A soft silicone membrane closes the water column in an ultrasonic wedge, and a frame must hold its rim tight, also while the wear plate beneath is off. From the column's centre, the wedge has a recess of 124.5 × 54.5 mm, 3 mm deep, with M3 threads at (±57, ±10) and (±22, ±22). In its floor is a seat, 107 × 37 mm and 0.8 mm deep, for the membrane's 1 mm rim, which is 106 × 36 mm. The column opens in the middle of the seat, 98 × 28 mm wide. The membrane's belly, 86 × 24 mm with 6 mm corners, hangs down through the frame. The wear plate then bears flat across the recess, so nothing may stand out of it. Water surrounds the frame at all times. Eighteen a year are wanted.

Flat, thin, wet and few: that means laser-cut stainless. I use 304, 2.5 mm thick, which ends 0.5 mm below the mouth of the recess. Sheet of 3 mm would be flush only if it were true to size: it may run 0.1 mm over, and the frame would then stand out and hold the wear plate off the wedge. Sheet of 2.5 mm that runs as much over still stays 0.4 mm below. The outline is 124 × 54 mm with 8 mm corners, a quarter of a millimetre slack on each side.

The window is 87 × 25 mm. That clears the belly by 0.5 mm all round and still covers the rim over 9.5 mm at the ends and 5.5 mm along the sides. Of that, only the outer 4 mm lie on the seat, beyond the column's opening, and are squeezed.

The frame bottoms on the recess floor, so the 0.8 mm seat sets the squeeze on the 1 mm rim, not the fitter's hand. Eight screws spread it evenly. All lie outside the membrane, so its rim isn't pierced and can't leak at a hole.

The heads must not touch the wear plate, so the holes are countersunk for M3: 6.7 mm at the face and 1.7 mm deep, which leaves 0.8 mm of straight hole below.

The model, in build123d:

```python
"""Membrane frame, drawn upside down: z = 0 lies on the recess floor, and the countersunk face at z = 2.5 looks down at the wear plate. The origin is at the column's centre."""

from build123d import *

def grid(xs, ys):
    return [(x, y) for x in xs for y in ys]


def pm(*sizes):
    """Each size to either side."""
    return [side * size for size in sizes for side in (-1, 1)]


CLEAR = {3: 3.4, 4: 4.5, 5: 5.5, 6: 6.6, 8: 9, 10: 11, 12: 13.5, 16: 17.5, 20: 22}  # ISO 273 clearance holes
BELLY = (86, 24, 6)
RETAINER, RETAINER_T, RETAINER_SCREWS = (124, 54, 8), 2.5, grid(pm(57), pm(10)) + grid(pm(22), pm(22))  # the recess is 3 deep, so sheet that runs over can't stand out
SIDES = {"+X": (1, 0, 0), "-X": (-1, 0, 0), "+Y": (0, 1, 0), "-Y": (0, -1, 0), "+Z": (0, 0, 1), "-Z": (0, 0, -1)}


def spots(side, level, points):
    """Places on the face that looks to one side; the points give the other two coordinates, and z points out of the face."""
    k = "XYZ".index(side[1])
    return [Location(Plane((*p[:k], level, *p[k:]), x_dir=(0, 1, 0) if k == 0 else (1, 0, 0), z_dir=SIDES[side])) for p in points]


def spun(*profile):
    """The solid that a profile of (radius, z) sweeps about z."""
    return Solid.revolve(Face(Wire.make_polygon([(r, 0, z) for r, z in profile])), 360, Axis.Z)


def sink(side, level, points, *steps):
    """Round holes of one profile: (diameter, depth) from the mouth down."""
    with Locations(*spots(side, level, points)):
        add(spun((0, 0), *((d / 2, -depth) for d, depth in steps), *([(0, -steps[-1][1])] if steps[-1][0] else [])), mode=Mode.SUBTRACT)


def countersink(side, level, points, m, depth):
    """For an ISO 10642 head."""
    sink(side, level, points, (2.24 * m, 0), (CLEAR[m], (2.24 * m - CLEAR[m]) / 2), (CLEAR[m], depth))


def recess(z, size, depth, play=0):
    """A pocket with round corners, down from a level, or up if its depth is negative."""
    w, d, r = size
    with BuildSketch(Plane.XY.offset(z)) as outline:
        RectangleRounded(w + 2 * play, d + 2 * play, r + play)
    extrude(outline.sketch, -depth, mode=Mode.SUBTRACT)


with BuildPart() as piece:
    with BuildSketch():
        RectangleRounded(*RETAINER)
    extrude(amount=RETAINER_T)
    recess(RETAINER_T, BELLY, RETAINER_T, 0.5)
    countersink("+Z", RETAINER_T, RETAINER_SCREWS, 3, RETAINER_T)

result = piece.part
```
